The beam carries a plotter's carriage from side to side. Sizes are from its centre.

End plates close it at x ±204. Each brings one M5 screw on the axis, reaching 8 mm in, and a 2 mm pin that stands out 4 mm. The pins lie 7.6 mm above the axis, 7.6 ahead of it at the left end and 7.6 behind at the right. Carriage wheels, 24 mm across with 45° flanks and a 6 mm crown, roll along its front and rear with their axles 20.4 mm from the axis. A 6 mm belt lies along the rear, under the wheels, and is clamped near both ends. Four 1.2 mm wires must run the full length out of harm's way.

The carriage weighs 0.75 kg with its pen and travels 154 mm each way. A knock puts 84 N on the pen's tip, rearward, 30 mm below the axis. Sag under the carriage: 0.1 mm at most. 1,500 a year.

Wheels front and rear, a belt behind and wires on top: three slots, which a standard 20 x 20 V-slot extrusion already has. I saw it to 408 mm and anodise it.

Stiffness is ample. Even if I credit the section with only 4,000 mm⁴, the carriage at mid-span bends it 7.5 x 408³ / (48 x 69,000 x 4,000) = 0.04 mm.

The profile's core is tapped M5, 12 mm deep, at each end. One central screw holds the beam on but doesn't set its angle, and the knock twists it with 84 x 30 = 2.5 N m. With the carriage at one end, 88% of that goes to the nearer plate. The pin stands 10.7 mm off the axis and would take about 206 N, or 65 MPa in shear, without help from the screw's friction. Its hole is 2.1 mm wide, for an easy fit, and 5 mm deep.

CAD program (FreeCAD, mm):

```python
"""Beam."""

import FreeCAD as App
import Part
from FreeCAD import Vector

PROFILE = 20
HALF = PROFILE / 2
PROFILE_R = 1.5
CORE_D = 4.2  # tapping size for M5
SLOT_MOUTH, SLOT_THROAT, SLOT_CHAMBER, SLOT_FLOOR = 9.2, 6.4, 11, 6.2
LIP_LEVEL, FLOOR_LEVEL = 8.2, 4.1
END_THREAD = 12
RAIL_X = 190
BEARING_W = 5
SHIM_T = 1
WHEEL_HUB = BEARING_W + SHIM_T / 2
Y_SPACER, END_T = 8.5, 4
END_X = RAIL_X + WHEEL_HUB + Y_SPACER
BEAM_L = 2 * END_X
DOWEL_D, DOWEL_L, DOWEL_AT = 2, 8, 7.6  # clocks the beam
DOWEL_HOLE = DOWEL_D + 0.1
DOWEL_DEPTH = DOWEL_L - END_T + 1
X = Vector(1, 0, 0)


def hole(origin, into, d, depth):
    """A plain bore, to subtract."""
    return Part.makeCylinder(d / 2, depth, origin, into)


def drilled(origin, into, d, depth):
    """A blind hole with the drill's point, to subtract."""
    point = Part.makeCone(d / 2, 0, 0.3 * d, origin + into * depth, into)
    return hole(origin, into, d, depth).fuse(point)


def extrusion(length):
    """A length of it along x, tapped M5 at both ends."""
    start = -length / 2
    bar = Part.makeBox(length, PROFILE, PROFILE, Vector(start, -HALF, -HALF))
    bar = bar.makeFillet(PROFILE_R, [e for e in bar.Edges if abs(e.CenterOfMass.x) < 0.001 and e.BoundBox.XLength > length / 2])

    mouth, throat, chamber, floor = SLOT_MOUTH / 2, SLOT_THROAT / 2, SLOT_CHAMBER / 2, SLOT_FLOOR / 2
    flank = [(HALF, mouth), (HALF - mouth + throat, throat), (LIP_LEVEL, throat), (LIP_LEVEL, chamber), (FLOOR_LEVEL + chamber - floor, chamber), (FLOOR_LEVEL, floor)]
    corners = flank + [(level, -side) for level, side in reversed(flank)]
    points = [Vector(start, level, side) for level, side in corners]
    slot = Part.Face(Part.makePolygon(points + points[:1])).extrude(X * length)

    for i in range(4):
        bar = bar.cut(slot.rotated(Vector(0, 0, 0), X, 90 * i))
    bar = bar.cut(hole(X * start, X, CORE_D, length))
    for end in (-1, 1):
        bar = bar.cut(hole(X * (end * length / 2), X * -end, 5, END_THREAD))
    return bar


BEAM_DOWELS = [(Vector(end * END_X, end * DOWEL_AT, DOWEL_AT), X * -end) for end in (-1, 1)]

beam = extrusion(BEAM_L)
for place, into in BEAM_DOWELS:
    beam = beam.cut(drilled(place, into, DOWEL_HOLE, DOWEL_DEPTH))

result = beam
Part.show(result)
```
